In a small steering servo, this pinion drives the output wheel at 3:1 on 11.0 mm centres, passing up to 1.26 N m in either direction at up to 375 rpm; the wheel has 33 teeth of module 0.5, 20° pressure angle and -0.5 profile shift. Measured from the pinion's upper end, it carries a 3.0 mm thick gear wheel from 0 to 3.0 mm, whose web can spare a hole of up to 6.5 mm, and meets the output wheel from 3.2 to 8.0 mm. It turns in grease on a fixed, hardened 2.475 mm pin, with 8.1 mm of axial room; 2,000 are needed a year, and the shop cannot grind a bore this small.

The 3:1 ratio gives 11 teeth of module 0.5. So few teeth would be undercut, so the profile is shifted out by 0.5, which also matches the wheel's -0.5 and keeps the 11.0 mm centres. The tip diameter is 6.9 mm.

At peak the teeth carry 1,260 / 2.75 = 458 N, so I use 16MnCr5, hobbed and case-hardened.

The carried wheel drives the pinion through the pinion's own teeth. Over 3.0 mm they are topped to 5.92 mm and pressed into a matching hole, so torque passes through tooth flanks and not through friction. The full-height teeth behind them form the shoulder, and a 0.2 mm bevel leads them in.

The bore is reamed to 2.5 mm before hardening, for 0.025 mm of play on the pin. It leaves 1.1 mm of steel below the tooth roots. Both mouths are countersunk 0.2 mm. The length is 8.0 mm, which leaves 0.1 mm of float.

The part in build123d (millimetres):

```python
"""Third pinion, drawn upside down: its upper end lies at z = 0."""

import math
from collections import namedtuple
from build123d import *

SMALL_LEAD_IN = 0.2
TIGHT = 0.02                                   # press on a diameter
Gear = namedtuple("Gear", "teeth module shift tip_d face backlash")
PRESSURE_ANGLE = 20
THIRD_WHEEL = Gear(36, 0.4, -0.5, 14.7, 3.0, 0.01)
THIRD_PINION = Gear(11, 0.5, 0.5, 6.9, 8.0, 0.01)
THIRD_SEAT_D = 5.9
ROOT_FILLET = 0.3                              # in modules
PIN_D = 2.5


def gear_outline(gear, tip_d=None, thinner=0.0):
    """Involute teeth with rounded roots, one of them on +X."""
    pitch, angle = gear.module * gear.teeth / 2, math.radians(PRESSURE_ANGLE)
    base, root, tip = pitch * math.cos(angle), pitch + gear.module * (gear.shift - 1.25), (tip_d or gear.tip_d) / 2
    thickness = gear.module * (math.pi / 2 + 2 * gear.shift * math.tan(angle)) - gear.backlash - thinner
    blend = ROOT_FILLET * gear.module
    start = max(base, root + blend)

    def point(r, side, flare=0.0):
        roll = math.acos(base / max(r, start))
        half = thickness / 2 / pitch + math.tan(angle) - angle - math.tan(roll) + roll + flare / r
        return r * math.cos(half), side * r * math.sin(half)

    with BuildSketch() as tooth:
        with BuildLine():
            for side in (-1, 1):
                ThreePointArc(*[point(r, side) for r in (start, (start + tip) / 2, tip)])
                if start > root + blend:
                    Line(point(start, side), point(root + blend, side))
                ThreePointArc(point(root + blend, side), point(root + 0.3 * blend, side, 0.28 * blend), point(root, side, 0.9 * blend))
            ThreePointArc(point(tip, -1), (tip, 0), point(tip, 1))
            Polyline(point(root, 1, 0.9 * blend), (0.8 * root, 0), point(root, -1, 0.9 * blend))
        make_face()
    with BuildSketch() as s:
        Circle(root)
        with PolarLocations(0, gear.teeth):
            add(tooth.sketch)
    return s.sketch


def turned(*points):
    """A half section through (diameter, z) points, to revolve about Z."""
    with BuildSketch(Plane.XZ) as s:
        Polygon(*[(d / 2, z) for d, z in points], align=None)
    return s.sketch


def seat(d, depth, lead_in):
    with BuildPart() as p:
        revolve(turned((0, 0), (d + 2 * lead_in, 0), (d, -lead_in), (d, -depth), (0, -depth)), Axis.Z)
    return p.part


def from_below(x, y, z):
    return Location((x, y, z), (180, 0, 0))


def topped_pinion(gear, seat_d, seat_length):
    """Its teeth are topped and bevelled at the z = 0 end, where they are pressed into the wheel."""
    over = seat_d + TIGHT
    with BuildPart() as p:
        extrude(gear_outline(gear), gear.face)
        revolve(turned((over - 2 * SMALL_LEAD_IN, 0), (2 * over, 0), (2 * over, seat_length), (over, seat_length), (over, SMALL_LEAD_IN)),
                Axis.Z, mode=Mode.SUBTRACT)
    return p.part


gear = THIRD_PINION
seat_d = THIRD_SEAT_D
seat_length = THIRD_WHEEL.face

with BuildPart() as p:
    add(topped_pinion(gear, seat_d, seat_length))
    with Locations(from_below(0, 0, 0), (0, 0, gear.face)):
        add(seat(PIN_D, gear.face, SMALL_LEAD_IN), mode=Mode.SUBTRACT)

result = p.part
```
